A helmet-like head for a restaurant robot is built in two halves. This is the front one, with the face. Measure from the middle of the line through the ears.

- The back half meets it on the upright plane through the ears. The outline there has a radius about the ears' line of 118 mm in the middle, 111 mm at 60 mm out, 99 mm at 90 and 79 mm at 113.
- Ear covers overlap it from 101 mm outward on each side.
- The neck is 104 mm across. Its top is 111 mm below and must stay clear.
- Behind the face lies a light board, 200 x 132 mm, its middle 5 mm below the datum. Its lamps reach 76 mm forward and 74 mm to each side, and guests must see them all.
- A tinted pane will be bonded inside, over the face's opening.
- The face should have a brow and a chin. It carries only itself. 200 a year.

The face is a deep, smooth dish that only has to hold its shape. ABS, vacuum-formed from 4 mm sheet to a 2.5 mm wall, suits that. A raised tool keeps the inside true, where the pane is bonded.

The lamps need an opening, routed to 194 x 126 mm with 38 mm corners and centred 5 mm low, like the board. It is cut straight from the front.

Relief makes the face. The middle is pressed in by 7 mm, between a brow that stands out 10 mm and a chin lip of 11 mm. All of it fades out 100 mm to each side, so the ear covers meet a plain round.

The shell ends 113 mm out, 12 mm under those covers, and 1.2 mm above the neck. That level cut alone would leave a feather edge at the neck opening. The edge carries nothing, but the neck doesn't hide it all round. At each side its tip would lie 56 mm out, 4 mm past the neck, and be sharp at about 15°, where a finger can reach it from below. So the opening is also routed straight up, to where the edge is 1 mm thick. At each side that sets the edge back to 60 mm out, 8 mm past the neck. The drawing calls for its corners to be sanded round. The back half has the same level cut, so I ask its designer for the same 1 mm edge; otherwise its sharp tip would stand out by 4 mm at the seam.

CAD program (build123d, mm):

```python
"""Head front."""

import functools
import math
from itertools import accumulate
from build123d import *

SEAM = 0.09  # each half shell stops this short of its parting plane
SHELL_GAP = 1.2  # between shells that different parts of the frame carry
NECK_Z = (1268, 1331)
HEAD_WALL, HEAD_Z, HEAD_R, HEAD_HALF, HEAD_FULL = 2.5, 1442, 118, 137, 2.45
HEAD_OPEN = 113  # the halves end here, under the ear pods
NECK_EDGE = 1  # thickness of the edge round the neck opening; its corners are sanded round
FACE_RELIEF = [(-90, 0), (-72, 0), (-56, 4), (-43, 11), (-35, 4), (-18, -4), (0, -7), (16, -4), (27, 2), (35, 10), (48, 5), (66, 1), (90, 0)]  # degrees above level, mm
FACE_HALF = 100
WINDOW, WINDOW_Z, WINDOW_R = (194, 126), 1437, 38


def sin(degrees):
    return math.sin(math.radians(degrees))


def cos(degrees):
    return math.cos(math.radians(degrees))


def slab(x, y, z):
    """A box between the limits x, y and z."""
    return Solid.make_box(abs(x[1] - x[0]), abs(y[1] - y[0]), abs(z[1] - z[0]), Plane((min(x), min(y), min(z))))


def through(rows, steps):
    """A smooth run from 0 to 1 through rows that lie steps apart; it never overshoots them."""
    marks = [0, *accumulate(steps)]
    rates = [[(v - u) / h for u, v in zip(a, b)] for a, b, h in zip(rows, rows[1:], steps)]
    slopes = [rates[0], *([2 * p * q / (p + q) if p * q > 0 else 0 for p, q in zip(a, b)] for a, b in zip(rates, rates[1:])), rates[-1]]

    def row(v):
        k = sum(v * marks[-1] > mark for mark in marks[1:-1])
        h = steps[k]
        t = (v * marks[-1] - marks[k]) / h
        return [(1 + 2 * t) * (1 - t) ** 2 * a + t * (1 - t) ** 2 * h * p + t * t * (3 - 2 * t) * b + t * t * (t - 1) * h * q
                for a, b, p, q in zip(rows[k], rows[k + 1], slopes[k], slopes[k + 1])]
    return row


def sunk(point, wall, relief=lambda p: 0):
    """The surface that lies a wall inside a half shell's surface point(u, v); a relief lifts it."""
    def normal(u, v, e=1e-4):
        return (point(u + e, v) - point(u - e, v)).cross(point(u, v + e) - point(u, v - e)).normalized()
    inward = math.copysign(1, normal(0, 0.5).dot(point(1, 0.5) - point(0, 0.5)))
    return lambda u, v: point(u, v) + normal(u, v) * inward * (wall - relief(point(u, v)))


def sculpt(point, wall, across, along, relief=lambda p: 0, crowd=lambda p: 1):
    """A loft through even sections of a half shell's surface point(u, v), a wall further in. It reaches a little past the parting; its sections crowd at a relief."""
    fine, wires, skin = 200, [], sunk(point, wall, relief)
    out = (point(1, 0.5) - point(0, 0.5)).cross(point(0, 0.6) - point(0, 0.5)).normalized()
    out *= math.copysign(1, out.dot(point(0.5, 0.5) - point(0, 0.5)))
    marks = [[point(u, k / fine) for u in (0, 0.25, 0.5, 0.75, 1)] for k in range(fine + 1)]
    spacing = through([[k / fine] for k in range(fine + 1)], [crowd((a[-1] + b[-1]) / 2) * sum((q - p).length for p, q in zip(a, b)) for a, b in zip(marks, marks[1:])])
    for j in range(along + 1):
        v = spacing(j / along)[0]
        points = [skin(i / across, v) for i in range(-1, across + 2)]
        if j in (0, along):
            axis = (points[-1] - points[0]).cross(out).normalized()
            points = [p - axis * (p - points[0]).dot(axis) for p in points]
        keel = (points[0] + points[-1]) / 2 - out * (30 - wall)
        wires.append(Wire([Edge.make_spline(points, parameters=list(range(across + 3))), Edge.make_line(points[-1], keel), Edge.make_line(keel, points[0])]))
    return Solid.make_loft(wires)


FACE_RUN = through([row[1:] for row in FACE_RELIEF], [b[0] - a[0] for a, b in zip(FACE_RELIEF, FACE_RELIEF[1:])])


def head_radius(x):
    return HEAD_R * (1 - abs(x / HEAD_HALF) ** HEAD_FULL) ** (1 / HEAD_FULL)


def head_point(side, u, v):
    x, angle = (HEAD_OPEN + 12) * math.sin(2 * v - 1) / math.sin(1), 180 * u - 90
    r = head_radius(x) + (side < 0) * FACE_RUN(u)[0] * max(1 - (x / FACE_HALF) ** 2, 0) ** 1.5
    return Vector(x, side * r * cos(angle), r * sin(angle))


@functools.cache
def head_body(side, inset=0):
    """The front (-1) or back (1) half of the head as a solid, about the ears' axis."""
    return sculpt(functools.partial(head_point, side), inset, 48 if side < 0 else 16, 24)


def head_half(side):
    with BuildPart() as shell:
        add(head_body(side) & slab((-HEAD_OPEN, HEAD_OPEN), (side * SEAM, side * 200), (NECK_Z[1] + SHELL_GAP - HEAD_Z, 200)))
        add(head_body(side, HEAD_WALL), mode=Mode.SUBTRACT)
        # The level cut's feather edge goes: the hollow's outline, an edge's thickness higher, is cut straight through
        hollow = head_body(side, HEAD_WALL) & slab((-200, 200), (-200, 200), (NECK_Z[1] + SHELL_GAP + NECK_EDGE - HEAD_Z, 200))
        add(Pos(0, 0, 5) * Solid.extrude(hollow.faces().sort_by(Axis.Z)[0], (0, 0, -10)), mode=Mode.SUBTRACT)
    return shell.part


with BuildPart() as shell:
    add(head_half(-1))
    with BuildSketch(Plane.XZ), Locations((0, WINDOW_Z - HEAD_Z)):
        RectangleRounded(*WINDOW, WINDOW_R)
    extrude(amount=HEAD_R + 20, mode=Mode.SUBTRACT)

result = shell.part
```
